This upper cover of a palm-sized indoor quadcopter locates the circuit board and holds four motors, each pulling up with 0.07 N. Measured from the board's centre and top face, with y forward: 6 mm motor cans stand at (±15.9, ±15.9) with front faces at z = 5.5, and 2.9 mm propeller hubs come down to z = 6.3 above them, with blades sweeping above z = 8.2; the 0.8 mm board has a 1.1 mm hole at (10.5, 7.3) and a 1.1 x 1.4 mm slot at (-10.5, -7.3); 1.2 mm screws rise to z = 3.3 at (±10.5, ±10.5); between each screw and its motor sits a light; a switch with a case 6.7 mm long, centred on y = 0, has a lever that reaches x = 11.3, and a socket 4.25 wide and 3.5 high faces forward, ending at y = 13. The lower cover's clips arch round each motor's outer side at 4.85 mm radius, their lower edges at z = 1.0. It must survive 1.5 m falls and weigh little; 200,000 a year.

Low mass, falls and 200,000 a year lead to injection-moulded ABS with walls of about 0.95 mm. The side openings run down to the rim, so a two-plate mould forms them without slides.

Each motor gets a pod with a 6.2 mm bore. Three ribs reach in to 5.8 mm, and the 6 mm can crushes them, which holds it without glue. The pod's 0.9 mm top stops the can at z = 5.5; its 4 mm hole clears the hub by more than 0.5 mm all round. The side wall at the top of the bore, at z = 5.1, sets the pod's outer radii: 4.08 mm at z = 4.9 and 3.85 mm at z = 5.8 leave it 0.91 mm thick. With radii 0.13 mm smaller it would be only 0.78 mm, 0.12 mm under the 0.9 mm that the shop can mould.

The crown is domed and peaks at 7.0 mm, below the blades. A hood covers the socket.

Two 1.0 mm pins, 0.75 mm long, enter the board's hole and slot without standing through it. Screw bosses 2.9 mm across have 0.95 mm pilots, in which the screws form their thread. Under each clip a lug reaches 0.2 mm past the clip's inner radius. Its top slopes at 40°, so the clip seats without play.

CAD program (CadQuery, mm):

```python
"""Canopy."""

import math
import cadquery as cq

WHEELBASE = 45
ARM = WHEELBASE / 2
ARM_ANGLES = (45, 135, 225, 315)  # front right, front left, rear left, rear right
SIDE_ANGLES = (0, 90, 180, 270)  # right, front, left, rear
BOARD_Z = 10.6  # underside of the board above the floor
BOARD_T = 0.8
DECK_Z = BOARD_Z + BOARD_T
WALL = 0.9  # thinnest ABS wall that the shop moulds
CANOPY_WALL = 0.95  # a little more on curved faces
DRAFT = 1.5
POD_R = 4.5
WAIST = 10.6  # centre to the middle of a side
STEP_S, STEP_T = 13.5, 4.0  # where a cheek ends on an arm
HOOD_W, HOOD_END, HOOD_H, HOOD_R = 6.8, 13.3, 4.7, 1.4
CROWN_H, CROWN_RADIUS = 7.0, 49  # the dome, along an arm
CROWN_ROLL, CROWN_FADE = 0.0003, 15.5  # how much faster it falls between the arms, and where that dies away
HUMP_S, HUMP_H, HUMP_L = 16.8, 1.1, 2.5  # swelling over each light
NECK_S, NECK_H, NECK_L = 20.2, 2.3, 1.3  # the arm rises again, and blends into its pod
SCOOP_AT, RIDGE_R, FLANK_R = 17.9, 10.5, 9.7  # each side is scooped about a point this far from the centre
SCOOP_ROWS = ((0, 2.0), (10, 1.9), (20, 1.6), (30, 1.0), (40, 0.4), (50, 0))  # angle round the scoop, drop under the ridge
ARM_ROWS = ((14.8, 2.3, 3.4), (16.1, 2.5, 3.7), (17.4, 2.5, 3.7), (18.7, 2.3, 3.5), (NECK_S, 2.2, 3.0))  # s, t of the shoulder, t of the rim
CHEEK_H, FRONT_CHEEK_H = (4.3, 3.2), (5.1, 4.0)  # shoulder in the middle and at the ends
CHEEK_INNER_H = 5.3  # where it curls up into the flank
CHEEK_END_R = 0.4  # blend on the step at each arm
POD_H = 6.4
POD_PROFILE = ((POD_R, 0), (4.3, 2.6), (4.08, 4.9), (3.85, 5.8))  # r, height; keeps at least WALL beside the top of the bore
POD_TOP_R = 3.05
POD_HOLE_D = 4
WINDOW_W, WINDOW_H = 11, 1.8  # in the left cheek
SWITCH_WINDOW_W = 8  # in the right cheek, wider than the switch's case
ARCH_W, ARCH_H = 11, 0.5  # low arch under the rear cheek
CATCH, CATCH_SLOPE, LUG_ANGLE = 0.2, 40, 24  # the lug under each clip: its overlap, the fall of its top and its span
CUP_DEPTH = 4.9
BAND_IN_R = 4.85
BAND_LOW = 1.8
DOWEL_S, DOWEL_T, DOWEL_D, DOWEL_L, DOWEL_POST_D = 12.6, 2.3, 1.0, 0.75, 1.5
DOWEL_ARMS = ARM_ANGLES[0::2]
SCREW_S, SCREW_D, SCREW_L = 14.8, 1.2, 5
PILOT_D = 0.95
BOSS_D = 2.9
PILOT_L = SCREW_L - WALL - BOARD_T + 0.7
MOTOR_D = 6
MOTOR_L = 10
SEAT_D = 6.2
MOTOR_END_PLAY = 0.3
MOTOR_Z = BOARD_Z - CUP_DEPTH + WALL + MOTOR_END_PLAY + MOTOR_L  # front face, which stops under the pod's top
MOTOR_GRIP, SEAT_RIBS = 0.2, 3  # ribs in the pod that the can crushes
SLOPE = math.tan(math.radians(DRAFT))
ORIGIN, UP = cq.Vector(0, 0, 0), cq.Vector(0, 0, 1)


def on_arm(angle, s, t=0):
    c, d = math.cos(math.radians(angle)), math.sin(math.radians(angle))
    return cq.Vector(s * c - t * d, s * d + t * c, 0)


def arms(s=0):
    """A place on each arm, with x pointing outward."""
    return [cq.Location(on_arm(angle, s), UP, angle) for angle in ARM_ANGLES]


def placed(part, places):
    """Copies of a part, one at each place."""
    return cq.Workplane().newObject([part.val().moved(place) for place in places])


def turned(profile, start=0, angle=360):
    """A profile in the XZ plane, revolved about z from the start angle."""
    return profile.revolve(angle, (0, 0, 0), (0, 1, 0)).rotate((0, 0, 0), (0, 0, 1), start)


def dowel(way):
    """A locating pin on a rim, pointing up (1) or down (-1), with a lead-in."""
    r = DOWEL_D / 2
    points = [(x, way * h) for x, h in ((0, 0), (r, 0), (r - 0.01, DOWEL_L - 0.3), (r - 0.15, DOWEL_L), (0, DOWEL_L))]
    return turned(cq.Workplane("XZ").polyline(points).close())


def dowel_places():
    return [cq.Location(on_arm(angle, DOWEL_S, -DOWEL_T)) for angle in DOWEL_ARMS]


def crown(s, t):
    """Height of the canopy's top."""
    r = math.hypot(s, t)
    dome = CROWN_H - r * r / (2 * CROWN_RADIUS)
    roll = CROWN_ROLL * (2 * s * t) ** 2 / (1 + (r / CROWN_FADE) ** 8)
    return dome - roll + sum(h * math.exp(-((r - at) / length) ** 2) for at, h, length in ((HUMP_S, HUMP_H, HUMP_L), (NECK_S, NECK_H, NECK_L)))


def under_crown(point, wall):
    """The point one wall under the crown, measured square to it."""
    s, t, step = point.x, point.y, 0.01
    normal = cq.Vector(crown(s - step, t) - crown(s + step, t), crown(s, t - step) - crown(s, t + step), 2 * step).normalized()
    return cq.Vector(s, t, crown(s, t) - 1.04 * wall / normal.z)


def back_section(spine, ridge, foot, drop, wall):
    """Half a section of the back: the crown from the spine to the ridge, then the flank down past the rim."""
    across = (foot - spine).normalized() * wall
    ridge, foot = ridge - across * (0.7 + 0.2 * min(drop, 1)), foot - across
    top = [under_crown(spine + (ridge - spine) * (k / 5), wall) for k in range(6)]
    arc = cq.Edge.makeSpline(top, parameters=list(range(6)))
    way, run = arc.tangentAt(1), cq.Vector(foot.x - top[-1].x, foot.y - top[-1].y, 0) * 0.8
    knee = top[-1] + run + cq.Vector(0, 0, run.Length * way.z / math.hypot(way.x, way.y) - drop * (not wall))
    return cq.Wire.assembleEdges([arc, cq.Edge.makeBezier([top[-1], knee, foot - cq.Vector(0, 0, 1 + wall)])])


def back(wall=0.0):
    """The X-shaped back: half an arm is lofted, then mirrored and patterned. With a wall, the room inside it."""
    centre, sections = on_arm(45, SCOOP_AT), []
    for angle, drop in SCOOP_ROWS:
        ridge, foot = (centre - on_arm(45 + angle, r) for r in (RIDGE_R, FLANK_R))
        sections.append(back_section(cq.Vector(STEP_S * angle / SCOOP_ROWS[-1][0], 0, 0), ridge, foot, drop, wall))
    for s, shoulder, rim in ARM_ROWS:
        sections.append(back_section(cq.Vector(s, 0, 0), cq.Vector(s, shoulder, 0), cq.Vector(s, rim, 0), 0, wall))
    half = [f for f in cq.Solid.makeLoft(sections).Faces() if f.geomType() == "BSPLINE"]
    toe = min((v.Center() for v in sections[-1].Vertices()), key=lambda p: p.z)
    end = sections[-1].Edges()
    sill = cq.Edge.makeLine(toe, cq.Vector(toe.x, -toe.y, toe.z))
    tip = cq.Face.makeFromWires(cq.Wire.assembleEdges([*end, *(e.mirror("XZ") for e in end), sill]))
    arm = [*half, *(f.mirror("XZ") for f in half), tip]
    faces = [f.rotate(ORIGIN, UP, angle) for angle in ARM_ANGLES for f in arm]
    rim = [e for f in faces for e in f.Edges() if e.Center().z < toe.z + 0.01]
    floor = cq.Face.makeFromWires(cq.Wire.assembleEdges(rim))
    return cq.Solid.makeSolid(cq.Shell.makeShell([*faces, floor])).fix()


def cheek(heights, wall=0.0):
    """The rounded cheek on the +x side, lofted through a fan of sections. With a wall, the room inside it."""
    pivot = cq.Vector(STEP_S * math.sqrt(2), 0, 0)  # both end faces pass through here
    edge = cq.Edge.makeThreePointArc(on_arm(45, STEP_S, -STEP_T), cq.Vector(WAIST, 0, 0), on_arm(-45, STEP_S, STEP_T))
    sections = []
    for k in range(9):
        end = k / 4 - 1
        foot = edge.positionAt(0.5 + end * (0.5 - wall / edge.Length()))
        inward = (foot - pivot).normalized()
        up = UP + cq.Vector(inward.y, -inward.x, 0) * (2 * SLOPE * end)  # the end faces lean in, for draft
        h = heights[0] + (heights[1] - heights[0]) * end ** 2 - wall
        reach = 3.4 - 1.0 * end ** 2
        rise = (CHEEK_INNER_H - heights[0]) * (1 - 0.4 * end ** 2) * (1 - 0.6 * wall)

        def at(d, z):
            return foot + inward * (d + wall) + up * z

        low = -1.2 - wall
        start, top, heel = at(-0.08, low), at(reach, h + rise), at(reach + 0.3, low)
        curve = cq.Edge.makeBezier([start, at(0.15, 0.75 * h), at(0.25, 1.08 * h), at(0.65 * reach, 0.94 * h), top])
        sections.append(cq.Wire.assembleEdges([curve, cq.Edge.makeLine(top, heel), cq.Edge.makeLine(heel, start)]))
    body = cq.Solid.makeLoft(sections)
    if wall:
        return body
    ends = sorted(body.Faces(), key=lambda f: abs(f.Center().y))[-2:]
    return body.fillet(CHEEK_END_R, [max(face.Edges(), key=lambda e: e.Length()) for face in ends])


def cheeks(wall=0.0):
    return cq.Workplane().newObject(
        [cheek(FRONT_CHEEK_H if angle == 90 else CHEEK_H, wall).rotate(ORIGIN, UP, angle) for angle in SIDE_ANGLES]
    )


def hood(wall=0.0):
    """The hood over the charge socket. With a wall, the room inside it, which is open at the front."""
    start = WAIST - 2.6 - 2 * wall
    half, top = HOOD_W / 2 - wall, HOOD_H - wall
    body = (
        cq.Workplane("XZ", origin=(0, start, 0))
        .polyline([(-half - SLOPE, -1), (half + SLOPE, -1), (half - top * SLOPE, top), (-half + top * SLOPE, top)])
        .close()
        .extrude(start - HOOD_END - 1)
        .edges("|Y and >Z")
        .fillet(HOOD_R - wall)
    )
    if wall:
        return body
    front = cq.Workplane(cq.Plane((0, HOOD_END, 0), (1, 0, 0), (0, 1, 0.06))).rect(20, 20).extrude(5)
    return body.cut(front).faces(">Y").edges("not <Z").fillet(0.4)


def canopy_skin():
    pod = (
        cq.Workplane("XZ")
        .spline(POD_PROFILE)
        .tangentArcPoint((POD_TOP_R, POD_H), relative=False)
        .lineTo(0, POD_H)
        .lineTo(0, -0.5)
        .lineTo(POD_R + 0.03, -0.5)
        .close()
    )
    root, tip, seat, fall = POD_R - 0.5, BAND_IN_R + CATCH, BAND_LOW - BOARD_T, math.tan(math.radians(CATCH_SLOPE))
    lug = (
        cq.Workplane("XZ")
        .polyline([(root, -0.3), (tip + 0.02, -0.3), (tip, seat - CATCH * fall), (root, seat + (BAND_IN_R - root) * fall)])
        .close()
    )
    return (
        cq.Workplane(obj=back())
        .union(cheeks())
        .union(hood())
        .union(placed(turned(pod), arms(ARM)))
        .union(placed(turned(lug, -LUG_ANGLE / 2, LUG_ANGLE), arms(ARM)))
        .cut(cq.Workplane().box(60, 60, 5).translate((0, 0, -2.5)))
    )


def canopy_hollow():
    """All that the core forms: the room, the windows and the pod holes, less the screw bosses, the pins' posts and the ribs."""
    seat_r, ceiling = SEAT_D / 2, MOTOR_Z - DECK_Z
    pod = (
        cq.Workplane("XZ")
        .polyline([
            (0, -1.5), (POD_R - CANOPY_WALL + 0.1, -1.5), (POD_R - CANOPY_WALL - 0.2, 2.4), (seat_r + 0.02, 3.8),
            (seat_r, ceiling - 0.4), (seat_r - 0.3, ceiling), (POD_HOLE_D / 2 + 0.1, ceiling),
            (POD_HOLE_D / 2 + 0.02, POD_H - 0.4), (POD_HOLE_D / 2 - 0.02, POD_H + 0.5), (0, POD_H + 0.5),
        ])
        .close()
    )
    boss = (
        cq.Workplane("XZ")
        .polyline([
            (SCREW_D / 2, 0), (BOSS_D / 2 - 0.04, 0), (BOSS_D / 2 + 0.04, POD_H), (0, POD_H),
            (0, PILOT_L), (PILOT_D / 2 - 0.01, PILOT_L), (PILOT_D / 2 + 0.01, 0.2),
        ])
        .close()
    )
    grip_r = (MOTOR_D - MOTOR_GRIP) / 2
    crush_rib = cq.Workplane(obj=cq.Solid.makeLoft(
        [
            cq.Wire.makePolygon([cq.Vector(tip, 0, z), cq.Vector(tip + 0.6, -0.45, z), cq.Vector(tip + 0.6, 0.45, z)], close=True)
            for z, tip in ((1.2, POD_R - CANOPY_WALL), (2.4, grip_r + 0.02), (ceiling + 0.1, grip_r - 0.01))
        ],
        True,
    ))
    rib_places = [arm * cq.Location(ORIGIN, UP, k * 360 / SEAT_RIBS) for arm in arms(ARM) for k in range(SEAT_RIBS)]
    hollow = (
        cq.Workplane(obj=back(CANOPY_WALL))
        .union(cheeks(CANOPY_WALL))
        .union(hood(CANOPY_WALL))
        .union(placed(turned(pod), arms(ARM)))
        .cut(placed(crush_rib, rib_places))
    )
    for angle, width, height in ((0, SWITCH_WINDOW_W, WINDOW_H), (180, WINDOW_W, WINDOW_H), (270, ARCH_W, ARCH_H)):
        window = (
            cq.Workplane("YZ", origin=(WAIST - 1.5, 0, 0))
            .polyline([(-width / 2 - 0.05, -0.8), (width / 2 + 0.05, -0.8), (width / 2 - 0.05, height), (-width / 2 + 0.05, height)])
            .close()
            .extrude(3.2)
            .edges("|X and >Z")
            .fillet(0.4)
        )
        hollow = hollow.union(window.rotate((0, 0, 0), (0, 0, 1), angle))
    post = cq.Workplane(obj=cq.Solid.makeCone(DOWEL_POST_D / 2, DOWEL_POST_D / 2 + 0.08, POD_H))
    return hollow.cut(placed(turned(boss), arms(SCREW_S))).cut(placed(post, dowel_places()))


result = canopy_skin().cut(canopy_hollow()).union(placed(dowel(-1), dowel_places()))
```
